The upper edge of a model hull's plastic skin hangs free beside a truss rail, and a removable deck has to sit true above it. Small supports along each side join skin to rail and centre the deck.

Measure from the hull's centreline and from the rail's top face.

- The rail's top is flat, from 127.5 to 142.5 mm out.
- The skin's inner face is an arc of 289 mm radius. Its centre is 236 mm below the rail's top and 9 mm past the centreline on the far side. The skin ends 24 mm above the rail's top.
- The deck's inner face is about 33 mm above the rail's top at 104 mm out, and falls to 25 mm at 117 mm.
- The support is put in from the centreline side, after the skin is in place.
- Someone leaning on the deck's edge puts 100 N on one support.
- Indoors, hidden. 18 a year.

Between a flat rail and a skin that slopes down outward, the natural shape is a wedge. Pushed outward from the middle of the hull, it closes onto both faces, so the glue lines stay thin.

Two different curves meet on top of it, and 18 a year do not pay for a mould, so it is printed in nylon. It is 40 mm long and reaches from 104 to 153 mm out. The outer part follows the skin with a 0.05 mm glue line. The inner part rises past the skin's edge as a lip under the deck, with 0.2 mm of play. Lips on both sides of the hull centre the deck, which still lifts off.

The foot covers the rail's full 15 mm width, 600 mm² of bond. With 100 N on the lip, about 18 mm inboard of the rail, the 19 mm deep root sees under 1 MPa. The lip's underside slopes back to the rail, which saves material where there is no load.

The part in FreeCAD (millimetres):

```python
"""Deck knee, drawn to port; turned half round, the same piece fits to starboard. y is measured out from the hull's centreline; the rail's top face is at z = 688."""

import math
import FreeCAD as App
import Part
from FreeCAD import Vector

BOND = 0.05
AXIS_Z = 452
DECK_Z = 712
WALL = 3
LAP = 9  # the skin's arc is centred this far past the centreline, on the far side
DECK_RISE = 1.4  # the deck is the hull's crown, so much higher
HALF_WIDTH = 283  # of the round body amidships
DECK_PLAY = 0.2
DECK_KNEE_L = 40
DECK_KNEE_Y = (104, 153)
PLATE = 15
TRUSS_Y = 135
TRUSS_H = 236
TRUSS_IN = TRUSS_Y - PLATE / 2


def skin(depth, rise=1):
    """The solid port half of the hull amidships, so deep under its outer face."""
    radius = HALF_WIDTH + LAP
    points = []
    for degrees in range(0, 181, 5):
        a = math.radians(degrees)
        normal = Vector(0, rise * math.sin(a), math.cos(a)).normalize()
        p = Vector(-DECK_KNEE_L, radius * math.sin(a) - LAP, DECK_Z + rise * (AXIS_Z + radius * math.cos(a) - DECK_Z))
        points.append(p - normal * depth)
    side = Part.BSplineCurve()
    side.interpolate(points)
    post = Part.makeLine(points[-1], points[0])
    return Part.Face(Part.Wire([side.toShape(), post])).extrude(Vector(2 * DECK_KNEE_L, 0, 0))


def under_deck_seam(blank):
    """A blank to port, trimmed to a glue line under the skin and to a little play under the deck."""
    foot = blank.common(skin(WALL + BOND))
    top = max(foot.Faces, key=lambda f: f.CenterOfMass.z)
    head = top.extrude(Vector(0, 0, 40)).common(skin(WALL + DECK_PLAY, DECK_RISE))
    return foot.fuse(head).removeSplitter()


(lip, toe), foot = DECK_KNEE_Y, AXIS_Z + TRUSS_H
corners = [(TRUSS_IN, foot), (toe, foot), (toe, DECK_Z), (lip, DECK_Z), (lip, DECK_Z - 4)]
profile = Part.makePolygon([Vector(-DECK_KNEE_L / 2, y, z) for y, z in corners + corners[:1]])
blank = Part.Face(profile).extrude(Vector(DECK_KNEE_L, 0, 0))

result = under_deck_seam(blank)
Part.show(result)
```
